- Holds an imaging sonar ahead of a round mast, 35 mm across. Datum: the mast's axis and the sonar's underside.
- Sonar: about 1 kg, rear body 100 mm wide, rear face 62 mm ahead of the axis, nose at 178 mm.
- It has two M5 threads in each side, 98 and 74 mm ahead of the axis and 8 mm up.
- Its plug, 21 mm across, leaves the rear face 36 mm to one side and 29 mm up.
- The mast is free from 80 mm below the datum to 57 mm above.
- It must not turn on the mast under 50 N sideways, 120 mm ahead of the axis.
- The sonar may be changed for another type.
- Salt water and sun; 25 a year.

A cradle, a collar and a plug's way in one piece would take several bent and welded parts. At 25 a year, with a sonar that may change, I print it in PA12, which needs no tooling and does not corrode.

A 12 mm floor runs under the sonar, and two 7 mm cheeks, 100.4 mm apart, take its side screws. A central rib 28 mm wide ties the floor to the collar and leaves 11.5 mm beside the plug.

The collar is 67 mm tall with a 35.2 mm bore. A 2 mm slit at the rear is drawn shut by two M8 bolts through ears. Closing the play uses only 0.6 mm of it. Nylon limits the bolts to about 2 N·m, or 1.25 kN each. At a friction of 0.2 that grips with 2 × 0.2 × 2,500 × 0.0175 = 17.5 N·m, against the 6 N·m needed. The bolts' lock nuts can drag by 2 N·m on their own, so that drag is measured first and the 2 N·m added to it.

CAD program (build123d, mm):

```python
"""Sonar bracket. A cradle on a slit collar, which two bolts draw shut round the mast.

The mast's axis is at x = y = 0, with the sonar towards -x; the sonar's underside is at z = 805.
"""

from build123d import *

AFT = (1, 0, 0)
RIGHT = (0, 1, 0)
UP = (0, 0, 1)
STANDS = (Align.CENTER, Align.CENTER, Align.MIN)
HANGS = (Align.CENTER, Align.CENTER, Align.MAX)
POWER_PORT = 15.88
CLEAR = {3: 3.4, 4: 4.5, 5: 5.5, 6: 6.6, 8: 9, 10: 11, POWER_PORT: 16}
MAST_D = 35
COLLAR_D = 45
PINCH_X, PINCH_Z, PINCH_W, PINCH_EDGE, PINCH_SLIT, PINCH_PLAY = 31, (826, 850), 26, 10, 2, 0.2  # the sonar's slit collar
SONAR_X = (-178, -62)
SONAR_Z = 805
SONAR_REAR_W = 100
SONAR_SCREWS = ((-98, 813), (-74, 813))


def at(point, way=UP, x=None):
    """A place whose z axis points along way."""
    return Plane(origin=point, z_dir=way, x_dir=x or (RIGHT if abs(way[0]) > 0.9 else AFT)).location


def drill(places, d, depth):
    with Locations(*places):
        Cylinder(d / 2, depth, align=HANGS, mode=Mode.SUBTRACT)


def outline(points, radius=0, plane=Plane.XY):
    """A sketch of a polygon with rounded corners."""
    clockwise = sum((b[0] - a[0]) * (b[1] + a[1]) for a, b in zip(points, [*points[1:], points[0]])) > 0
    with BuildSketch(plane) as sketch:
        Polygon(*(points[::-1] if clockwise else points), align=None)
        if radius:
            fillet(sketch.vertices(), radius)
    return sketch.sketch


def panel(x0, x1, y0, y1, radius=0, plane=Plane.XY):
    return outline([(x0, y0), (x1, y0), (x1, y1), (x0, y1)], radius, plane)


def mirrored(points):
    """An outline from its upper half."""
    return [*points, *[(x, -y) for x, y in reversed(points)]]


def pinch_seats(s):
    return [at((PINCH_X, s * PINCH_W / 2, z), (0, s, 0)) for z in PINCH_Z]


half, floor, top, back = SONAR_REAR_W / 2 + 0.2, SONAR_Z - 12, PINCH_Z[1] + PINCH_EDGE, SONAR_X[1]
with BuildPart() as bracket:
    extrude(outline(mirrored([(-156, half + 7), (back + 6, half + 7), (4, 18)]), 6, Plane.XY.offset(floor)), amount=SONAR_Z - floor)
    for y in (-half, half + 7):
        extrude(outline([(-124, floor + 2), (back, floor + 2), (back, 854), (back - 8, 854)], 2, Plane.XZ.offset(-y)), amount=7)
    extrude(panel(back + 0.5, -12, floor + 2, 850, 0, Plane.XZ), amount=14, both=True)
    drill([at((x, s * (half + 7), z), (0, s, 0)) for x, z in SONAR_SCREWS for s in (-1, 1)], CLEAR[5], 7)
    with Locations((0, 0, floor)):
        Cylinder(COLLAR_D / 2, top - floor, align=STANDS)
    extrude(panel(0, PINCH_X + PINCH_EDGE, PINCH_Z[0] - PINCH_EDGE, top, 6, Plane.XZ), amount=PINCH_W / 2, both=True)
    extrude(panel(0, PINCH_X + PINCH_EDGE, floor, top, 0, Plane.XZ), amount=PINCH_SLIT / 2, both=True, mode=Mode.SUBTRACT)
    drill([at((0, 0, top))], MAST_D + PINCH_PLAY, top - floor)
    drill(pinch_seats(-1), CLEAR[8], PINCH_W)

result = bracket.part
```
